This is the fixed foot of a welding robot's waist; 450 a year. Datum: centre of the underside, x forward, z up, angles from x.

- Stand: four M16 at ±138, ±138.
- Waist reducer's carrier, 140 diameter, lands at z 128. At 0, 120 and 240° it takes one M10 × 55 on radius 34, 15 mm deep, and four M8 × 50 on radius 58 (±9, ±27°), 10 mm deep. Its grease hole (radius 34, 60°) is fed from outside.
- Rotating turret: underside at z 180.
- Cable loop, 30 thick, rolls at radius 126 between z 29 and 179, clamped near 195°.
- Connector plate 98 × 186, centred at (−207, 0, 97), sloping 45°, M5 at its corners, and M6 for the earth lead at (−207, 84, 97).
- Stop pin: 30 × 60 deep, mouth at z 114, radius 183, 117°.
- Zero pin: 6 mm, radius 173, 52°, z 168.
- User's limit switch: a lug at 205°, z 148 to 168.

A crash tilts the base with 4.1 kNm, or pushes the pin with 15 kN, 73 mm above its hole. Dust and spatter.

The reducer must stand in the middle with a cable loop rolling round it, so the base is a post inside a drum. Grey iron, sand cast foot down, gives both in one piece, and its weight does no harm at the bottom.

The post is 178 mm outside and 148 inside. Under 4.1 kNm it sees about 14 N/mm². Its head is 40 mm thick under the screws, which with M8 × 50 leaves the wanted 10 mm of thread. A 22 mm floor takes the tilt out to the drum, 320 mm across with 14 mm walls. That leaves 57 mm between post and drum for the 30 mm loop. The rim stops 2 mm under the turret.

The foot is 330 mm square and 20 thick. In a crash each M16 on the pulled side sees 4.1 / 0.276 / 2 = 7.4 kN. On raw casting the four heads could seat askew and work loose, so each has a flat 26 mm across and 1 mm deep, back-faced from below through its hole. That leaves 19 mm of iron under the head.

A solid lug holds the stop pin with 21 mm of iron round it. Grease enters at the foot's edge and climbs a drilled rib in the post. The foot is milled first, and locates the later cuts.

The model, in build123d:

```python
"""Base."""

import math
from collections import namedtuple
from functools import cache
from build123d import *

STOCK = 3  # machining stock
LEAD_IN = 0.5
PITCH = {3: 0.5, 4: 0.7, 5: 0.8, 6: 1, 8: 1.25, 10: 1.5, 12: 1.75, 16: 2}
CLEAR = {3: 3.4, 4: 4.5, 5: 5.5, 6: 6.6, 8: 9, 10: 11, 12: 14, 16: 18}
POINT, JIG_POINT = (math.tan(math.radians(90 - angle / 2)) / 2 for angle in (140, 118))  # length of a drill's point, in diameters
Cycloid = namedtuple("Cycloid", "od flange body back front carrier pcd posts spread inner crank")
BIG_GEAR = Cycloid(189, 22, 160, 22, 52, 140, 174, 58, (-27, -9, 9, 27), 34, 44)  # the waist's reducer
GREASE_WAY = (34, -60)
FOOT_W, FOOT_T, FOOT_BOLT = 330, 20, 138
WAIST_D, WAIST_Z, IRON = 320, 180, 10  # drum, seam between base and turret, end wall of the connector box
BOX_X, BOX_Y = -242, 95
PORT_L = 98
PORT_W = 186
PORT_SLOPE = 45
RIM_Z, OUTLET_Z = WAIST_Z - 2, 196  # the base's rim, and the underside of the turret's harness outlet
YIELD_L = 80
SHANK_D = 30
SHANK_L = 60
STOP_R = 183
STOP_TURN = 117
ZERO_D = 6
WAIST_ZERO = (173, 52)
SWITCH_LUG_Z = (148, 168)
DRUM_Y0 = -30
ARM_FACE = -135
POCKET = 17
SPREADER_T = 4
PORT = Pos(-207, 0, 97) * Rot(0, -PORT_SLOPE, 0)  # connector face, on the base
HERE = Pos(0, 0, 0)
X, Y, Z = Vector(1, 0, 0), Vector(0, 1, 0), Vector(0, 0, 1)
AXES = {"x": (Plane.YZ, X), "y": (Plane.XZ, Y), "z": (Plane.XY, Z)}
ADD = Mode.ADD
CUT = Mode.SUBTRACT


def spot(frame, *p):
    return (frame * Pos(Vector(*p))).position


def way(frame, v):
    return spot(frame, v) - frame.position


def polar(r, angle):
    return r * math.cos(math.radians(angle)), r * math.sin(math.radians(angle))


def facing(p, up, turn=0):
    """A frame at p whose z is up."""
    return Plane(Vector(p), x_dir=X if abs(up.X) < 1e-6 else Y, z_dir=up).location * Rot(0, 0, turn)


def ring(frame, pcd, count, start=0, z=0):
    return [spot(frame, *polar(pcd / 2, start + 360 * k / count), z) for k in range(count)]


def four(a, b):
    return [(a, b), (-a, b), (-a, -b), (a, -b)]


def rect(u0, u1, v0, v1, r=0):
    return [(u0, v0, r), (u1, v0, r), (u1, v1, r), (u0, v1, r)]


def square(w, r=0, u=0, v=0):
    return rect(u - w / 2, u + w / 2, v - w / 2, v + w / 2, r)


def outline(corners):
    """A sketch through corners (u, v) or (u, v, radius)."""
    points, turns, edges = [Vector(c[0], c[1]) for c in corners], [], []
    for k, (p, c) in enumerate(zip(points, corners)):
        if len(c) < 3 or not c[2]:
            turns.append((p, None, p))
            continue
        a, b = (points[k - 1] - p).normalized(), (points[(k + 1) % len(points)] - p).normalized()
        half = math.acos(a.dot(b)) / 2
        turns.append((p + a * (c[2] / math.tan(half)), p + (a + b).normalized() * (c[2] / math.sin(half) - c[2]), p + b * (c[2] / math.tan(half))))
    for (a, middle, b), (after, _, _) in zip(turns, turns[1:] + turns[:1]):
        if middle is not None:
            edges.append(Edge.make_three_point_arc(a, middle, b))
        if (after - b).length > 1e-6:
            edges.append(Edge.make_line(b, after))
    return Face(Wire(edges))


def sketch(axis, corners, level, at=HERE):
    """The outline square to an axis; its corners are (y, z), (x, z) or (x, y)."""
    plane, along = AXES[axis]
    return outline(corners).moved(at * Pos(along * level) * plane.location)


def prism(axis, corners, a, b, mode=ADD, at=HERE):
    extrude(sketch(axis, corners, a, at), b - a, dir=way(at, AXES[axis][1]), mode=mode)


def spun(profile, at=HERE, mode=ADD, arc=360):
    """Revolves (radius, z) corners about the frame's z."""
    revolve(sketch("y", profile, 0, at), Axis(at.position, way(at, Z)), arc, mode=mode)


Cut = namedtuple("Cut", "kind up at d depth core", defaults=(0,))


def faced(up, region):
    return Cut("face", up, region.moved(Pos(up * STOCK)), 0, STOCK)


def machine(cuts):
    """Takes the faces, pockets, seats and holes off the piece that is being built."""
    for c in cuts:
        r, low = c.d / 2, -c.depth
        if c.kind in ("face", "pocket"):
            extrude(c.at, c.depth, dir=-c.up, mode=CUT)
            continue
        if c.kind == "tap":
            core, end = c.d - PITCH[c.d], low - 2 * PITCH[c.d]
            side = [(r, 0), (r, low), (core / 2, low), (core / 2, end), (0, end - POINT * core)]
        elif c.kind == "ream":
            side = [(r, 0), (r, low), (r - 0.03, low), (r - 0.03, low - 1), (0, low - 1 - POINT * (c.d - 0.2))]
        elif c.kind == "seat":
            side = [(r + LEAD_IN, 0), (r, -LEAD_IN), (r, low), (0, low)]
        elif c.kind == "sink":
            side = [(r + c.depth, 0), (r, low), (0, low)]
        elif c.kind == "spigot":
            side = [(r - LEAD_IN, 0), (c.core / 2, 0), (c.core / 2, low), (r, low), (r, -LEAD_IN)]
        else:
            side = [(r, 0), (r, low), (0, low - (c.core or POINT) * c.d * (c.kind == "hole"))]
        tool = Solid.revolve(sketch("y", side if c.kind == "spigot" else [(0, 0), *side], 0), 360, Axis.Z)
        add([tool.moved(facing(p, c.up)) for p in c.at], mode=CUT)


def post_screws(g, frame, z):
    return [spot(frame, *polar(g.posts, a + s), z) for a in (0, 120, 240) for s in g.spread]


CARRIER_Z = WAIST_Z - BIG_GEAR.front
GRIP = DRUM_Y0 - BIG_GEAR.front - ARM_FACE - POCKET + SPREADER_T  # under the heads of the large carriers' screws
PORT_SCREWS = four(PORT_L / 2 - 8, PORT_W / 2 - 8)
EARTH_SCREW = (0, PORT_W / 2 - 9)
FLOOR_Z, POST_R, POST_BORE, BASE_WALL = 28, 89, 148, 14  # the floor carries the whole tilting moment from the middle post to the foot
BASE_CLIP = Rot(0, 0, 195) * Pos(POST_R + 9, 0, 58) * Rot(0, 60, 0) * Rot(0, 0, 180)  # its screw looks out through the connector port
WAIST_STOP, STOP_LUG_R = Vector(*polar(STOP_R, STOP_TURN), OUTLET_Z - 2 - YIELD_L), 36
PIN_LOCK = Cut("tap", Y, [WAIST_STOP + Vector(0, STOP_LUG_R, -0.6 * SHANK_L)], 5, STOP_LUG_R - SHANK_D / 2 + 2)  # at the depth where the pin doesn't bear
WAIST_CLOCK, DUCT_M, DUCT_R, DUCT_Z = 120, 10, 80, 18
DUCT_TURN = WAIST_CLOCK + GREASE_WAY[1]
DUCT_TOP, DUCT_KNEE = Vector(*polar(GREASE_WAY[0], DUCT_TURN), CARRIER_Z), Vector(*polar(DUCT_R, DUCT_TURN), DUCT_Z)
DUCT_MOUTH, DUCT_UP = Vector(DUCT_KNEE.X, FOOT_W / 2, DUCT_Z), (DUCT_TOP - DUCT_KNEE).normalized()
DUCT_D, DUCT_SPOT_D, DUCT_SUNK = 11, 16, 4  # its slanted drill starts on a spot face
DUCT_START = DUCT_TOP - DUCT_UP * DUCT_SUNK


@cache
def base_skin():
    r, lug = WAIST_D / 2, STOP_LUG_R
    with BuildPart() as base:
        prism("y", [(-100, 10), (BOX_X, 10), (BOX_X, 50), (-140, 152), (-100, 152)], -BOX_Y, BOX_Y)  # connector box
        fillet(base.edges(), 4)
        prism("z", rect(-PORT_L / 2, PORT_L / 2, -PORT_W / 2, PORT_W / 2, 6), -14, STOCK, at=PORT)
        prism("z", square(FOOT_W, 16), -STOCK, FOOT_T)
        spun([(0, 0), (r + 4, 0), (r + 4, FOOT_T + 1), (r, FOOT_T + 6, 10), (r, RIM_Z + STOCK), (0, RIM_Z + STOCK)])
        prism("z", [(-lug - 2, -60), (lug + 2, -60), (lug, lug, lug - 4), (-lug, lug, lug - 4)], FOOT_T / 2, WAIST_STOP.Z, at=Pos(WAIST_STOP.X, WAIST_STOP.Y))  # stop lug
        prism("y", square(24, 5, DUCT_MOUTH.X, DUCT_Z), r - 15, FOOT_W / 2)  # boss of the grease inlet
        for turn in (205, WAIST_ZERO[1]):  # lugs for the user's limit switch and for the zero pin
            prism("z", [(r - 8, -25), (r + 29, -13, 10), (r + 29, 13, 10), (r - 8, 25)], *SWITCH_LUG_Z, at=Rot(0, 0, turn))
    return base.part


@cache
def base_room():
    r, bore, roof = WAIST_D / 2 - BASE_WALL, POST_BORE / 2, CARRIER_Z - GRIP - STOCK
    with BuildPart() as room:
        spun([(0, CARRIER_Z + 6), (POST_R, CARRIER_Z + 6), (POST_R, FLOOR_Z, 6), (r, FLOOR_Z, 6), (r, WAIST_Z + 40), (0, WAIST_Z + 40)])  # the harness loop's room
        prism("y", [(-110, FLOOR_Z + 2), (BOX_X + IRON, FLOOR_Z + 2, 4), (BOX_X + IRON, 46, 4), (-140, 138), (-110, 138)], 18 - BOX_Y, BOX_Y - 18)
        prism("z", rect(-39, 39, -72, 72, 8), -25, 70, at=PORT)
        prism("z", rect(-38, 20, -12, 12), -30, 0, CUT, BASE_CLIP)
        spun([(0, -80), (bore, -80), (bore, -8), (135, -8), (135, 6, 4), (bore, 6, 4), (bore, roof, 3), (0, roof)])
        prism("y", [(38, roof + 1), (bore - 2, 8), (bore + 6, 8), (bore + 6, roof + 1)], -11, 11, CUT, Rot(0, 0, DUCT_TURN))  # the grease duct's rib
    return room.part


BASE_DRILLED = [Cut("tap", way(BASE_CLIP, Z), [BASE_CLIP.position], 5, 12), PIN_LOCK, Cut("hole", DUCT_UP, [DUCT_START], DUCT_D, round((DUCT_START - DUCT_KNEE).length) + 2, JIG_POINT),
                Cut("hole", Y, [DUCT_MOUTH], DUCT_M - PITCH[DUCT_M], DUCT_MOUTH.Y - DUCT_KNEE.Y), Cut("tap", Y, [DUCT_MOUTH], DUCT_M, 14)]
BASE_TOOLING = Cut("hole", -Z, ring(HERE, 230, 4, 45, 6), 6.6, FLOOR_Z - 5)  # the casting is screwed down by these for milling
BASE_CUTS = [
    faced(-Z, sketch("z", square(FOOT_W + 2), 0)),
    Cut("hole", -Z, [Vector(*p, 0) for p in four(FOOT_BOLT, FOOT_BOLT)], CLEAR[16], FOOT_T + 1),
    Cut("back", -Z, [Vector(*p, FOOT_T - 1) for p in four(FOOT_BOLT, FOOT_BOLT)], 26, 2, 26),  # seats of the heads, cut by a blade that folds out above the hole
    Cut("spot", -Z, post_screws(BIG_GEAR, HERE, CARRIER_Z - GRIP - STOCK), 15, STOCK), Cut("spot", -Z, ring(HERE, 2 * BIG_GEAR.inner, 3, 0, CARRIER_Z - GRIP - STOCK), 18, STOCK),
    Cut("hole", -Z, post_screws(BIG_GEAR, HERE, CARRIER_Z - GRIP), CLEAR[8], GRIP + 1),
    Cut("hole", -Z, ring(HERE, 2 * BIG_GEAR.inner, 3, 0, CARRIER_Z - GRIP), CLEAR[10], GRIP + 1),
    faced(Z, sketch("z", square(WAIST_D + 2), RIM_Z)),
    Cut("recess", Z, [Z * (CARRIER_Z + 6)], 2 * POST_R + 4, STOCK),
    Cut("seat", Z, [Z * (CARRIER_Z + 3)], BIG_GEAR.carrier, 3), Cut("spot", DUCT_UP, [DUCT_TOP + DUCT_UP * DUCT_SUNK], DUCT_SPOT_D, 2 * DUCT_SUNK),
    Cut("seat", Z, [WAIST_STOP], SHANK_D, SHANK_L), Cut("ream", Z, [Vector(*polar(*WAIST_ZERO), SWITCH_LUG_Z[1])], ZERO_D, 12),
    Cut("pocket", way(PORT, Z), sketch("z", rect(-PORT_L / 2 - 4, PORT_L / 2 + 4, -PORT_W / 2 - 4, PORT_W / 2 + 4, 11), STOCK, PORT), 0, STOCK),
    Cut("tap", way(PORT, Z), [spot(PORT, *p, 0) for p in PORT_SCREWS], 5, 10), Cut("tap", way(PORT, Z), [spot(PORT, *EARTH_SCREW, 0)], 6, 11)]
skin = base_skin()
room = base_room()
cuts = [BASE_TOOLING, *BASE_CUTS, *BASE_DRILLED]

with BuildPart() as casting:
    add(skin)
    add(room, mode=CUT)
    machine(cuts)

result = casting.part
```
